In an air-driven glove, this piece carries air from the thumb's inlet seat across the hand to the first moving section, and gives a little as the hand shifts.
- Datum: the middle of the inlet seat, y along the thumb, all on one axis.
- The ABS seat has a socket of 10.1 mm bore, 6 mm deep, opening at y = 3.5.
- ABS clips with a 10.1 mm bore, 7 mm long, are bonded round it at y = 15 and y = 30.
- The next section enters the far end with a PVC spigot 8.9 mm across, from y = 27.1 to 32.5.
- Plates below the clips leave a radius of 10.2 mm free round the axis.
- Pressure: 1 bar at worst; suction 45 kPa in use.
- The joints must be airtight without clamps.
- Quantity: 20,000 a year.

Airtight joints without clamps point to solvent bonding, so I choose soft PVC. Its plasticiser must be a polymeric one, which stays out of the ABS; a common phthalate would creep into the seat and clips, and soften or crack them. At 96 Shore A I expect thin folds to stay round under suction; to be tested. A hollow shape with grooves outside and in is a job for blow moulding; an injection core could not be drawn out.

The piece is 35 mm long. Each end is a plain cuff 6 mm long and 10 mm across: one fits the seat, and the other takes the spigot in its 9 mm bore. A 7 mm land in the middle sits in the first clip. Between them lie two groups of three folds, each 8 mm long. The crests are 18.5 mm across, almost 1 mm clear of the plates.

The wall is 0.5 mm at lands and roots and 0.2 mm at the crests, where blowing stretches it most. Groove bottoms have a 0.5 mm radius. As a plain tube, the crest would see 0.1 x 9.25 / 0.2 = 4.6 MPa at 1 bar.

The part in build123d (millimetres):

```python
"""Thumb root bellows."""

import math
from build123d import *

LEAD_IN = 0.4
CREST_R = 9.25
ROOT_R = 5
CREST_ROUND = 0.7
ROOT_ROUNDS = {"Long": 0.7, "Short": 0.5, "Thumb": 0.5}  # at the bottom of the grooves
SKIN, CREST_SKIN = 0.5, 0.2
CUFF_L, LAP_L, BOND_PLAY = 6, 5.4, 0.05  # solvent-bonded laps
SPIGOT_R = ROOT_R - SKIN - BOND_PLAY
GROUPS = {"Long": (21.5, 4), "Short": (17.5, 4), "Thumb": (15, 3)}
ROOTS = {"Finger root": ("Short",) * 3, "Little root": ("Short",) * 2, "Thumb root": ("Thumb",) * 2}
MOULDINGS = {**ROOTS, **{kind: (kind,) for kind in GROUPS}}
CLIP_L = 7


def run_of(groups):
    return sum(GROUPS[kind][0] for kind in groups)


def fold_line(kind, wall, crest_wall):
    """One fold from root to root as (r, y), under its outer face by wall at the roots and by crest_wall at the crest."""
    pitch, count = GROUPS[kind]
    step, tip, groove = (pitch - CLIP_L) / count, CREST_ROUND - crest_wall, ROOT_ROUNDS[kind] + wall
    root, crest = Vector(ROOT_R + ROOT_ROUNDS[kind], 0), Vector(CREST_R - CREST_ROUND, step / 2)  # centres of the rounds
    lean = math.atan2(step / 2, crest.X - root.X) - math.asin((tip + groove) / (crest - root).length)
    across = Vector(-math.sin(lean), math.cos(lean))
    with BuildLine() as line:
        foot = TangentArc((ROOT_R - wall, 0), root + across * groove, tangent=(0, 1))
        flank = Line(foot @ 1, crest - across * tip)
        ThreePointArc(flank @ 1, (CREST_R - crest_wall, step / 2), ((flank @ 1).X, step - (flank @ 1).Y))
        mirror([foot, flank], Plane.XZ.offset(-step / 2))
    return line.line


def bellows_span(name):
    """Where a bellows is trimmed; y = 0 is the middle of the clip that it starts in."""
    return CLIP_L / 2 - CUFF_L if name in ROOTS else CUFF_L - CLIP_L / 2 - LAP_L, run_of(MOULDINGS[name]) - CLIP_L / 2 + CUFF_L


def bellows_form(name, wall=0, crest_wall=0):
    """The solid inside a bellows' outer face, or inside its wall, run on past both ends. It ends in a cuff, and starts with one or with a spigot."""
    groups, (start, end) = MOULDINGS[name], bellows_span(name)
    cuff, spigot, shoulder = ROOT_R - wall, SPIGOT_R - wall, start + LAP_L + wall / 2
    base = [(cuff, start - CUFF_L)] if name in ROOTS else [
        (spigot - LEAD_IN / 2, start - CUFF_L), (spigot - LEAD_IN / 2, start), (spigot, start + 2 * LEAD_IN), (spigot, shoulder), (cuff, shoulder + cuff - spigot)]
    with BuildPart() as form:
        with BuildSketch():
            with BuildLine():
                Polyline((cuff, end - CUFF_L), (cuff, end + CUFF_L), (0, end + CUFF_L), (0, start - CUFF_L), *base, (cuff, CLIP_L / 2))
                for k, kind in enumerate(groups):
                    (pitch, count), clip_y = GROUPS[kind], run_of(groups[:k])
                    if k:
                        Line((cuff, clip_y - CLIP_L / 2), (cuff, clip_y + CLIP_L / 2))
                    for n in range(count):
                        add(fold_line(kind, wall, crest_wall).moved(Pos(0, clip_y + CLIP_L / 2 + n * (pitch - CLIP_L) / count)))
            make_face()
        revolve(axis=Axis.Y)
    return form.part


name = "Thumb root"

start, end = bellows_span(name)
with BuildPart() as piece:
    add(bellows_form(name))
    with Locations((0, (start + end) / 2)):
        Box(3 * CREST_R, end - start, 3 * CREST_R, mode=Mode.INTERSECT)
    add(bellows_form(name, SKIN, CREST_SKIN), mode=Mode.SUBTRACT)

result = piece.part
```
